This piece closes the right side of a small humanoid's torso and carries the servo that swings the arm. Measure out from the robot's middle, fore and aft from the shoulder axis, and up from the torso's underside.

The axis is 90.5 up. The servo's mounting face is 45.5 out, with M2 threads 9.5 either side of the axis at 82.5 and 63 up. An 18.5 mm horn turns on the axis and ends 47.5 out; below it a rib 13 wide stands 1 proud of the face. The front plate's inner face is 19 forward, with 2.2 mm holes at (41 out, 95 up) and (36.5, 70). The back plate's is 27 back, with holes at (41, 95) and (39, 60). The deck's flanges reach 35 out and down to 96.8. The arm's lead leaves rearward in an 8 mm grommet at (33, 78), where the back plate has a notch 13 high from 26.5 out to its edge. The battery, 38 to each side, comes out rearward with its top at 55.5. Servo stall is 1.7 N m. We need 1,000 a year.

The servo's stall torque twists this plate in its own plane. The four case screws form a rectangle of 19 x 19.5 mm, 13.6 from its centre, so each takes 1,700 / (4 x 13.6) = 31 N. That is light work for 1.5 mm 5052-H32, laser-cut and folded.

The wall lies on the servo's mounting face. A 19.5 mm hole gives the horn 0.5 all round, and a 13.5 mm slot below it takes the rib. Flanges fold inward at front and rear to meet the two plates; 1.5 mm is too thin to tap for M2, so they carry miniature clinch nuts. The 3.6 mm nut hole at (41, 95) in each flange ends 1.2 mm from the start of the bend, where 3 mm is usual; if it were laser-cut to size, folding would pull it out of round and its nut would grip badly. So these two are laser-cut as 2 mm pilots, and drilled out to 3.6 mm after folding, before the nuts go in. The drill takes 0.8 mm off all round, and the pilot's distortion with it. At the top both flanges narrow to 38.5 out, which clears the deck's. The rear one starts at 56.5, 1 mm above the battery's way out. Its grommet hole opens to the edge by a 3 mm throat, so that a lead with its plugs on can be laid in from the side. The wall ends in a fin at 115 up.

The part in FreeCAD (millimetres):

```python
"""Right shoulder plate."""

import math
import FreeCAD as App
import Part
from FreeCAD import Vector

SHOULDER_H = 90.5
T = 1.5
CLEAR_M2 = 2.2
SMALL_NUT_HOLE = 3.6
SERVO_TAIL = 33
RIB_NOTCH = 13.5
CASE_X = 9.5
CASE_NEAR = 8
CASE_DRIVE = 27.5
HORN_D = 18.5
TORSO_X = 47
TORSO_H = 106
TORSO_FRONT = -19
TORSO_BACK = 27
FLANK_H = 49
FIN_H = 115
SHOULDER_SCREW = (41, 95)  # its nut holes are drawn finished: laser-cut them as 2 mm pilots, and drill them out after folding
FRONT_SCREWS = [SHOULDER_SCREW, (36.5, 70)]
REAR_SCREWS = [SHOULDER_SCREW, (39, 60)]
ARM_GROMMET = (33, 78)
GROMMET_D = 8
THROAT = 3
BATTERY_WAY = 56.5  # the shoulder plates' rear flanges end above the pack's way out


def outline(*corners):
    """A polygon of sheet, flat on XY; a third number rounds that corner."""
    points = [Vector(c[0], c[1], 0) for c in corners]
    bends = []  # each corner's start, middle and end
    for i, corner in enumerate(corners):
        p = points[i]
        if len(corner) == 2:
            bends.append((p, p, p))
            continue
        radius = corner[2]
        u = (points[i - 1] - p).normalize()
        v = (points[(i + 1) % len(points)] - p).normalize()
        half = u.getAngle(v) / 2
        reach = radius / math.tan(half)
        middle = p + (u + v).normalize() * (radius / math.sin(half) - radius)
        bends.append((p + u * reach, middle, p + v * reach))
    edges = []
    for i, (start, middle, end) in enumerate(bends):
        edges.append(Part.LineSegment(bends[i - 1][2], start).toShape())
        if len(corners[i]) == 3:
            edges.append(Part.Arc(start, middle, end).toShape())
    return Part.Face(Part.Wire(edges)).extrude(Vector(0, 0, T))


def panel(x0, x1, y0, y1, radius):
    return outline(*[(x, y, radius) for x, y in ((x0, y0), (x1, y0), (x1, y1), (x0, y1))])


def pairs(*points):
    return [(s * x, y) for x, y in points for s in (-1, 1)]


def holes(diameter, points):
    return [Part.makeCylinder(diameter / 2, T, Vector(x, y, 0)) for x, y in points]


def keyhole(x, y):
    """A grommet's hole, with a throat to the edge through which its lead is laid in."""
    length = 1.5 * GROMMET_D
    throat = Part.makeBox(length, THROAT, T, Vector(x - length, y - THROAT / 2, 0))
    return Part.makeCylinder(GROMMET_D / 2, T, Vector(x, y, 0)).fuse(throat)


def fold(y, start, end):
    """Bends the wall's sheet inward by 90 degrees, at its edge at y from height start to end."""
    a, b = Vector(TORSO_X - T, y, start), Vector(TORSO_X - T, y, end)
    across = Vector(T, 0, 0)
    section = Part.Face(Part.makePolygon([a, b, b + across, a + across, a]))
    return section.revolve(a - across, b - a, 90)


def facing_front(y):
    return App.Placement(Vector(0, y, 0), App.Rotation(Vector(1, 0, 0), 90))


def make_left_shoulder_plate():
    front, rear, low, high = TORSO_FRONT + 2 * T, TORSO_BACK - 2 * T, FLANK_H + 2, 99
    # x along the torso's y, y up
    wall_place = App.Placement(Vector(TORSO_X - T, 0, 0), App.Rotation(Vector(1, 1, 1), 120))
    wall = outline((front, low), (rear, low), (rear, TORSO_H, 2), (2, FIN_H, 3), (-12, FIN_H, 2), (front, TORSO_H, 2))
    wall = wall.cut(Part.makeCylinder(HORN_D / 2 + 0.5, T, Vector(0, SHOULDER_H, 0)))
    wall = wall.cut(panel(-RIB_NOTCH / 2, RIB_NOTCH / 2, SHOULDER_H - SERVO_TAIL, SHOULDER_H, 0.5))
    for hole in holes(CLEAR_M2, pairs((CASE_X, SHOULDER_H - CASE_NEAR), (CASE_X, SHOULDER_H - CASE_DRIVE))):
        wall = wall.cut(hole)
    wall = wall.transformed(wall_place.toMatrix())

    rear_bend = fold(rear, BATTERY_WAY, high)
    front_bend = fold(front, high, low)

    # flanges
    root = TORSO_X - 2 * T
    top = [(root, high), (38.5, high, 1)]
    front_flange = outline((root, low), *top, (33, 90, 2), (33, low, 2))
    for hole in holes(SMALL_NUT_HOLE, FRONT_SCREWS):
        front_flange = front_flange.cut(hole)
    front_flange = front_flange.transformed(facing_front(TORSO_FRONT + T).toMatrix())

    rear_flange = outline((root, BATTERY_WAY), *top, (26, 85, 2), (26, 71, 2), (35, 62, 2), (35, BATTERY_WAY, 2))
    for hole in holes(SMALL_NUT_HOLE, REAR_SCREWS):
        rear_flange = rear_flange.cut(hole)
    rear_flange = rear_flange.cut(keyhole(*ARM_GROMMET))
    rear_flange = rear_flange.transformed(facing_front(TORSO_BACK).toMatrix())

    return wall.multiFuse([rear_bend, front_bend, front_flange, rear_flange]).removeSplitter()


piece = make_left_shoulder_plate()

result = piece.mirror(Vector(0, 0, 0), Vector(1, 0, 0))
Part.show(result)
```
